When our floor robot parks on its dock, a fan sucks its dirt out through a port in the ramp. Design the seal between them.

The port is 42 × 28 mm, in a flat land. A kerb stands round the land, 3 mm high, and leaves 55.6 × 41.6 mm inside it, centred on the port. The robot comes down from above with a rectangular skirt, 49.9 × 35.6 mm outside and about 1.4 mm thick, whose edge stops 3.7 mm above the land. The wheels set that height. They may park 1.5 mm off to either side.

The fan draws up to 26 kPa. The robot weighs at least 28 N and must not be held up by the seal. Its two wheels carry about 20 N of that, of which their springs bear 11.2 N and the upper stops of their arms the rest; the port lies 77 mm behind them, and the caster stands 120 mm in front. Dust and grit fall on it, and it is pressed about once a day, for as long as the robot stays parked to charge. 60,000 a year.

The skirt's edge is thin and may land off centre, so the seal should be a wide, soft, flat ring. Closed-cell foam cut from sheet with a steel-rule die does that without a mould; open cells would let air through and fill with dust.

The ring is 6.5 mm wide: 42 × 28 mm inside, to match the port, and 55 × 41 mm outside, 0.3 mm clear of the kerb. A centred skirt then has about 2.4 mm of foam on either side, more than the 1.5 mm of parking error.

At 5 mm thick it is squeezed by 1.3 mm, about a quarter. That takes up some unevenness and grit. The foam takes a set under the parked robot; if that is no more than half the squeeze, some 0.6 mm is left to seal with, so choose the foam for it.

The push must stay below (20 − 11.2) × 120 / (120 + 77) = 5.4 N, or the robot rises off the stops on its wheel springs. The skirt's edge covers only about 220 mm², but it drags down the foam beside it, at worst the whole ring of about 1060 mm². Foam that presses back with 20 kPa at this squeeze could then push with 21 N, and even a very soft grade of 10 kPa with 11 N. It would take foam of at most 5 kPa, and closed-cell foam is hardly made so soft.

So the flat ring as drawn misses this need: it can hold the robot up. It must become a moulded silicone ring with a thin lip that slopes up and outward from the port's edge. The lip bends instead of being squeezed, and the air outside presses it against the skirt. At 0.6 mm thick, in silicone of 1.5 MPa, bent by 1.3 mm at 3 mm from its root, it pushes with about 1.5 × 0.6³ × 1.3 / (4 × 3³) = 0.004 N per mm, or 0.7 N round the skirt's 171 mm. At 60,000 a year it pays for its mould.

Free, the ring stands 2 mm above the kerb, so the skirt meets foam first. It is glued to the land, which stops the suction from pulling it into the port.

The part in build123d (millimetres):

```python
"""Port seal."""

from build123d import *

DRAFT = 0.6
DOCK_PORT_SIZE = (42, 28)
PORT_SEAL_W = 6.5
PORT_SEAL_H = 5


def rect(x0, x1, y0, y1, r=0):
    with BuildSketch() as sketch:
        with Locations(((x0 + x1) / 2, (y0 + y1) / 2)):
            Rectangle(abs(x1 - x0), abs(y1 - y0))
        if r:
            fillet(sketch.vertices(), r)
    return sketch.sketch


def oblong(w, h, at=(0, 0), r=0):
    return rect(at[0] - w / 2, at[0] + w / 2, at[1] - h / 2, at[1] + h / 2, r)


def prism(sketch, z0, z1, draft=DRAFT, on=Plane.XY):
    """The sketch, true to size at z0, extruded to z1 and narrowing that way by the draft."""
    start = on.offset(z0)
    way = start.z_dir * (1 if z1 > z0 else -1)
    with BuildPart() as part:
        for face in (start * sketch).faces():
            body = extrude(face, amount=abs(z1 - z0), dir=way, mode=Mode.PRIVATE).solid()
            sides = [f for f in body.faces() if abs(f.normal_at().dot(way)) < 0.5]
            add(body.draft(sides, Plane(start.origin, z_dir=way), draft) if draft else body)
    return part.part


def pad(*args, **kwargs):
    add(prism(*args, **kwargs))


def port_plan(grow, at=(0, 0)):
    return oblong(DOCK_PORT_SIZE[0] + 2 * grow, DOCK_PORT_SIZE[1] + 2 * grow, at, 2 + grow / 2)


with BuildPart() as part:
    pad(port_plan(PORT_SEAL_W) - port_plan(0), 0, PORT_SEAL_H, 0)

result = part.part
```
